- Purpose: clamp a vacuum port to a CF100 flange at whatever angle that flange's holes happen to sit.
- It surrounds a round hub that carries the knife edge. The hub's rim is 120.45 mm across and its flat back, 14 mm behind the port face, bears out to 116.45 mm.
- Behind the hub runs a 101.6 mm tube with a dressed weld seam. The ring goes on over the tube before the hub is fitted, then must turn and slide by hand.
- Opposite: a 152 mm flange, 20 mm thick, with 16 M8 × 55 bolts on 130.3 mm and 16 mm washers.
- The ring also centres the copper gasket, 120.45 mm across, which reaches 1.0 mm below the face. The standard wall is 120.6 to 120.8 mm.
- Helium must get to the gasket's rim with the faces shut.
- Each bolt pulls 12.5 kN. Bakes reach 250 °C.
- 400 are needed a year.

One pocket does two jobs: at 120.6 mm it guides the hub and centres the gasket. The 8.4 mm bolt holes leave only 0.65 mm of metal outside it, so there is no room for a retaining groove.

The pocket is 14 mm deep, which brings the ring's face level with the port. Behind it a 7 mm shoulder carries up to 200 kN, with 75 MPa of shear at its root. Bending there depends on how the seat shares the load, so the first ring gets a torque test. The total of 21 mm gives a bolt stack of 51 mm with washers and nut, within the 55 mm bolt.

A 102.4 mm bore clears the tube by 0.4 mm a side and passes the dressed seam. Two slots, 1.5 mm wide and deep, cross the face between bolt holes and stay open 0.5 mm below the gasket.

I turn it from a 304 ring blank, with face and pocket in one chucking, then drill and slot it.

CAD program (CadQuery, mm):

```python
"""Bolt ring."""

import cadquery as cq

FLANGE_D = 152
BOLTS = 16
BOLT_CIRCLE = 130.3
BOLT_HOLE = 8.4  # for M8
RECESS_D = 120.6  # centres the copper gasket
GROOVE_AT = 10  # face to the middle of the rim groove
GROOVE_W = 0.9
GROOVE_DEPTH = 0.5
SLOT_W = 1.5  # two leak-test slots lead helium to the gasket
SLOT_DEPTH = 1.5  # opens under the seated gasket
SLOT_END_D = 120  # inside the pocket's wall, so the slots break through it
CHAMFER = 0.5
EDGE_BREAK = 0.3
RING_T = 21
RING_BORE = 102.4  # slides over the tube and its dressed seam
POCKET_DEPTH = 14  # face to the shoulder that bears on the hub
FIRST_BOLT = 180 / BOLTS  # the holes straddle the slots


def flange_disc(thickness):
    """The disc before boring: rim, rim groove, bolt holes and slots. The face is at z = 0."""
    groove = (
        cq.Workplane("XZ")
        .moveTo(FLANGE_D / 2, -GROOVE_AT)
        .rect(2 * GROOVE_DEPTH, GROOVE_W)
        .revolve(360, (0, 0, 0), (0, 1, 0))
    )
    return (
        cq.Workplane("XY")
        .circle(FLANGE_D / 2)
        .extrude(-thickness)
        .edges("%CIRCLE")
        .chamfer(CHAMFER)
        .cut(groove)
        .polarArray(BOLT_CIRCLE / 2, FIRST_BOLT, 360, BOLTS)
        .hole(BOLT_HOLE)
        .edges("%CIRCLE")
        .edges(cq.selectors.RadiusNthSelector(0))
        .chamfer(EDGE_BREAK)
        .pushPoints([(FLANGE_D / 2, 0), (-FLANGE_D / 2, 0)])
        .slot2D(FLANGE_D - SLOT_END_D, SLOT_W)
        .cutBlind(-SLOT_DEPTH)
    )


# The pocket guides the hub, and its wall next to the face centres the gasket
ring = (
    flange_disc(RING_T)
    .pushPoints([(0, 0)])
    .cboreHole(RING_BORE, RECESS_D, POCKET_DEPTH)
    .faces("<Z")
    .edges(cq.selectors.RadiusNthSelector(1))  # the bore, between the bolt holes and the rim
    .chamfer(EDGE_BREAK)
)

result = ring
```
